We need the plain roof sheets for a generator housing that stands outdoors. The roof is flat, 12,200 × 3,000 mm over the frame, and nothing may stick out beyond that outline. Lengthwise it is split into eight equal fields. One has the exhaust's opening and is made separately, which leaves seven plain ones, or 280 a year.

Under the sheets, rails 100 mm wide run along both sides and headers 120 mm wide across the ends. Between them lie cross bows 50 mm wide at a pitch of 540 mm; next to one header the clear gap is 575 mm. The joints between sheets mostly fall between bows.

The roof must keep rain out and carry snow of 1.5 kN/m². Its outer edges can be touched.

Rain and snow decide this part. Each sheet is S235, 1,524 × 2,992 × 3 mm, laser-cut flat and seam-welded to the rails and to its neighbours. It spans the full width in one piece, so the roof has no lengthwise seam.

Snow and the sheet's own weight make 1.5 + 0.23 = 1.73 kN/m². Over the widest gap, taken as simply supported, that is 0.00173 × 575² / 8 / (3² / 6) = 48 MPa. The sheet needs no folds or stiffeners between the bows.

The roof stays 4 mm inside the frame's outline all round, so the weld along its edge doesn't add to the housing's width or length. Eight sheets then share 12,192 mm.

The upper edges have a chamfer of 0.5 mm, because a laser-cut edge is sharp to the hand and paint runs thin on it.

CAD program (CadQuery, mm):

```python
"""Roof sheet."""

import cadquery as cq

LENGTH = 12200
WIDTH = 3000
EDGE_BREAK = 0.5  # on cut edges that lie open to the hand
ROOF_T, ROOF_EDGE, ROOF_SHEETS = 3, 4, 8
ROOF_SHEET = (LENGTH - 2 * ROOF_EDGE) / ROOF_SHEETS


def make_roof_sheet():
    return (
        cq.Workplane("XY")
        .box(ROOF_SHEET, WIDTH - 2 * ROOF_EDGE, ROOF_T, centered=(True, True, False))
        .faces(">Z")
        .edges()
        .chamfer(EDGE_BREAK)
    )


result = make_roof_sheet()
```
